- Closes the foot of a door opening in an outdoor steel cabinet, down to its concrete pad, and gives two doors a face to shut on.
- Datum: pad z = 0, cabinet's front face y = 0, rearward positive, x = 0 mid-opening.
- Stands between two corner posts 1566 mm apart. They step back from y = 0 to a stop face at y = 28, and the sill continues both faces. The posts' stop flanges, which reach in to x = ±754, are cut away below z = 129.3 to let the sill's lip through.
- Shut doors: 25 mm deep, front at y = 0, lower edge at z = 112. Rubber pads 3 mm thick and 12 mm high lie between door and stop face.
- Behind the stop face sit four door-stay tabs at x = ±378 and ±625, with legs 18 mm high and tops at z = 129. The top 5.3 mm of each leg curves away from the sill in the tab's bend.
- Behind the stop face at x = 0 sits a welded strike plate, 164 × 16 mm and 2.66 mm thick, with its top at z = 129. When the doors are locked, a latch rod at x = 62 reaches down behind it to z = 109.
- Wind of 300 N at the middle of an open door, 391 mm from its hinge, loads a stay that passes 55 mm from the hinge: 300 × 391/55 = 2.1 kN at a tab.
- Rain, −40 to 55 °C, public access.
- 400 a year.

The sill has to carry the posts' stepped section across 1566 mm, keep tools out, hold the stays and catch the latch rod. One strip of 2.66 mm mild steel does this with three bends, so laser and press brake suffice for 400 a year. It is welded between the posts and powder coated with the shell.

From the pad up, the section is a 51 mm floor flange, a 109 mm front, a 28 mm shelf and a 20 mm upright lip. The shelf leaves a 3 mm gap under the doors. Its depth is the 25 mm door plus the 3 mm rubber pad, so the doors shut flush.

The lip stands 17 mm higher than the doors' lower edge. A wire pushed through the gap meets steel. Its flat back is 17 mm high. The stay tabs' 18 mm legs lie on it for welding over 12 mm, between its own bend and theirs.

The stay's 2.1 kN bends that lip locally, so the wind load needs a test.

CAD program (build123d, mm):

```python
"""Sill."""

import math
from functools import cache
from build123d import *

T = 2.66  # 12 gauge sheet, and its inside bend radius
POST_X = 783
REBATE = 28
SILL_Z = 109
LIP = 20
FLOOR_LIP = 51
TAB_Z = SILL_Z + LIP
Z = Vector(0, 0, 1)


def outline(points, plane=Plane.XY):
    """A closed sketch; a third number rounds that corner."""
    if sum(a[0] * b[1] - b[0] * a[1] for a, b in zip(points, points[1:] + points[:1])) < 0:
        points = points[::-1]
    corners = []
    for before, (x, y, *radius), after in zip(points[-1:] + points, points, points[1:] + points[:1]):
        p = Vector(x, y)
        a, b = ((Vector(*q[:2]) - p).normalized() for q in (before, after))
        if radius:
            r, half = radius[0], math.radians(a.get_angle(b)) / 2
            corners.append([p + a * (r / math.tan(half)), p + (a + b).normalized() * (r / math.sin(half) - r), p + b * (r / math.tan(half))])
        else:
            corners.append([p])
    edges = []
    for this, following in zip(corners, corners[1:] + corners[:1]):
        if len(this) == 3:
            edges.append(Edge.make_three_point_arc(*this))
        if (this[-1] - following[0]).length > 1e-6:
            edges.append(Edge.make_line(this[-1], following[0]))
    return plane * Face(Wire(edges))


def folded(points, plane=Plane.XY, t=T, r=None):
    """The section of bent sheet: the points run along one face and the metal lies to their left."""
    r, line = r or t, [Vector(*p) for p in points]
    ways = [(b - a).normalized() for a, b in zip(line, line[1:])]
    near, far = [], []
    for p, a, b in zip(line, ways[:1] + ways, ways + ways[-1:]):
        q, turn = p + Z.cross(a + b) * (t / (1 + a.dot(b))), a.cross(b).Z
        radii = ((), ()) if abs(turn) < 1e-6 else ((r + t,), (r,)) if turn > 0 else ((r,), (r + t,))
        near.append((p.X, p.Y, *radii[0]))
        far.append((q.X, q.Y, *radii[1]))
    return outline(near + far[::-1], plane)


@cache
def make_sill():
    with BuildPart() as sill:
        extrude(folded([(REBATE, TAB_Z), (REBATE, SILL_Z), (0, SILL_Z), (0, 0), (FLOOR_LIP, 0)], Plane.YZ), POST_X, both=True)
    return sill.part


result = make_sill()
```
